- The front half of the body's skin on an indoor robot, wiped with disinfectant and knocked by beds.
- Datum: the robot's axis, at floor level; bearings run from the front toward the robot's left.
- Outside radius 237, from height 273 to 1,030. Below 302 it must follow a flare that reaches radius 275 at 226.
- A rear half meets it at ±90 degrees with a 0.8 gap.
- Lamp doors at ±60 degrees, 128 wide, from 380 to 848.5, revolve in it. They need about 4 at each side and 2 at each end.
- A front panel, 252 wide, fills it from 368 to the top. Above 995 it widens to 296, round the cover's corners of radius 35.
- A camera looks out at 335 and needs 82 × 13. A 7 mm probe sits at 47 degrees, height 900.
- Decks inside, 230 in radius, lie at 355 and 870.
- 200 a year.

A shell this large at 200 a year rules out an injection mould, so I form it from 3 mm ASA sheet, which stands cleaning and comes in its final colour. The half-round shape helps: it ends at its widest line, so it draws straight off a simple tool.

All openings are routed afterwards. The door windows are 137 × 472.5 mm, which gives 4.5 mm at the sides and 2 at the ends. The panel's notch is 255 mm wide up to 995, widens round the corners of radius 35 to 325 mm at the open top, and leaves 1.5 mm at the sides and below. The camera slot has fully round ends.

The weak place is the strip between notch and door window, from 32.5 to 43.2 degrees, only about 44 mm wide. Sheet alone would give there by over 10 mm under a hand's 50 N, so the cover must not be fitted without a stiffener. I back the strip on each side with an upright aluminium tube, 15 × 15 × 1.5 mm and 497 mm long, at 36.5 degrees and from height 366. Acrylic foam tape, 12 mm wide and 1 mm thick, holds it to the plain sheet, and takes up the 0.5 mm at each end by which 30 K part ASA and aluminium. With the tube the strip gives about 0.7 mm between its ends. The lower deck's edge lies 4 mm behind the sheet, so I ask the deck's designer for a lug just under each tube's foot, 16 mm wide and out to radius 233.5, which stops the sheet after 0.5 mm.

Low down, a 4.5 mm hole at 85 degrees on each side takes a screw into a tab under the lower deck. Higher up, four angle tabs bonded behind the sheet, at 38 and 84 degrees on each side, are screwed down on the upper deck. The front stays free of screw heads.

The model, in CadQuery, is the routed sheet; the tubes, their tape and the angle tabs are parts of their own, fixed to it afterwards:

```python
"""Front cover."""

import math
import cadquery as cq

WALL = 3
SEAM = 0.8
BASE_R, BODY_R = 275, 237
BODY_TOP = 1030
SLOT_Z = (247, 273)  # the lidar looks out between base and body
SKIN = [(BASE_R, 226), (BODY_R, 302)]  # radius, height of the cone's ends
BLEND = 130  # between cone and body
ROUTED_R = 3.2  # corner that the trimming cutter leaves
PANEL_W = 252
PANEL_GAP = 1.5
PANEL_Z = 368
COVER_CORNER = 35
CAMERA_Z, CAMERA_SLOT, SCOOP_H, SCOOP_TILT = 335, (82, 13), 14, 14
PROBE_BEARING, PROBE_Z, PROBE_D = 47, 900, 7
LAMP_DECK_Z = 355
TAB_HOLE = 14
LAMP_SPAN = 462.5  # a lamp door's height between its two end plates
DOORS = (60, 180, 300)
DOOR_W = 128
DOOR_Z = 380
DOOR_GAP = (4.5, 2)
END_T = 3
DOOR_H = LAMP_SPAN + 2 * END_T
CLEAR = {3: 3.4, 4: 4.5, 5: 5.5, 6: 6.6, 8: 9}

FRONT_SCREWS = (-85, 85)
SKIRT_SCREW_Z = LAMP_DECK_Z - TAB_HOLE


def outward(r, z):
    """The workplane at the front at that radius and height, facing outward."""
    return cq.Workplane("XZ", origin=(0, -r, z))


def turned(tool, bearing):
    """Swings a tool from the front to that bearing."""
    return tool.rotate((0, 0, 0), (0, 0, 1), bearing)


def half_skin(z0, z1):
    """The front half of the skin between two heights, z0 on the cone."""
    (r0, h0), (r1, h1) = SKIN
    lean = math.atan2(r0 - r1, h1 - h0)
    foot_r = r1 + (h1 - z0) * math.tan(lean)
    blend_r, blend_z = r1 + BLEND, h1 + BLEND * math.tan(lean / 2)

    def blend_foot(r):
        return blend_r - r * math.cos(lean), blend_z - r * math.sin(lean)

    return (
        cq.Workplane("XZ")
        .moveTo(foot_r, z0)
        .lineTo(*blend_foot(BLEND))
        .tangentArcPoint((r1, blend_z), relative=False)
        .lineTo(r1, z1)
        .lineTo(r1 - WALL, z1)
        .lineTo(r1 - WALL, blend_z)
        .tangentArcPoint(blend_foot(BLEND + WALL), relative=False)
        .lineTo(foot_r - WALL / math.cos(lean), z0)
        .close()
        .revolve(360, (0, 0, 0), (0, 1, 0))
        .intersect(
            cq.Workplane("XY")
            .box(600, 300, z1 - z0, centered=(True, False, False))
            .translate((0, -300 - SEAM / 2, z0))
        )
    )


DOOR_OPENING, DOOR_MID = (DOOR_W + 2 * DOOR_GAP[0], DOOR_H + 2 * DOOR_GAP[1]), DOOR_Z + DOOR_H / 2
NOTCH_X, NOTCH_Z = PANEL_W / 2 + PANEL_GAP, PANEL_Z - PANEL_GAP

panel_notch = (
    cq.Workplane("XZ")
    .moveTo(0, NOTCH_Z)
    .lineTo(NOTCH_X - ROUTED_R, NOTCH_Z)
    .tangentArcPoint((ROUTED_R, ROUTED_R))
    .lineTo(NOTCH_X, BODY_TOP - COVER_CORNER)
    .tangentArcPoint((COVER_CORNER, COVER_CORNER))
    .lineTo(180, BODY_TOP)
    .lineTo(180, BODY_TOP + 20)
    .lineTo(0, BODY_TOP + 20)
    .mirrorY()
    .extrude(300)
)
door_window = outward(190, DOOR_MID).rect(*DOOR_OPENING).extrude(100).edges("|Y").fillet(ROUTED_R)
camera_window = outward(190, CAMERA_Z).slot2D(*CAMERA_SLOT).extrude(100)
scoop = (
    cq.Workplane("XY", origin=(0, 2 - BODY_R, CAMERA_Z - CAMERA_SLOT[1] / 2))
    .transformed(rotate=(90 - SCOOP_TILT, 0, 0))
    .center(0, -SCOOP_H / 2)
    .rect(80, SCOOP_H + 4)
    .extrude(8)
)
probe_hole = outward(BODY_R + 1, PROBE_Z).circle(PROBE_D / 2).extrude(-8)
screw_hole = outward(BODY_R + 1, SKIRT_SCREW_Z).circle(CLEAR[4] / 2).extrude(-8)

part = half_skin(SLOT_Z[1], BODY_TOP)
part = part.cut(panel_notch)  # a tube taped on behind backs the strip that is left at each side
for bearing in (DOORS[0], DOORS[2]):
    part = part.cut(turned(door_window, bearing))
part = part.cut(camera_window).cut(scoop)
part = part.cut(turned(probe_hole, PROBE_BEARING))
for bearing in FRONT_SCREWS:
    part = part.cut(turned(screw_hole, bearing))

result = part
```
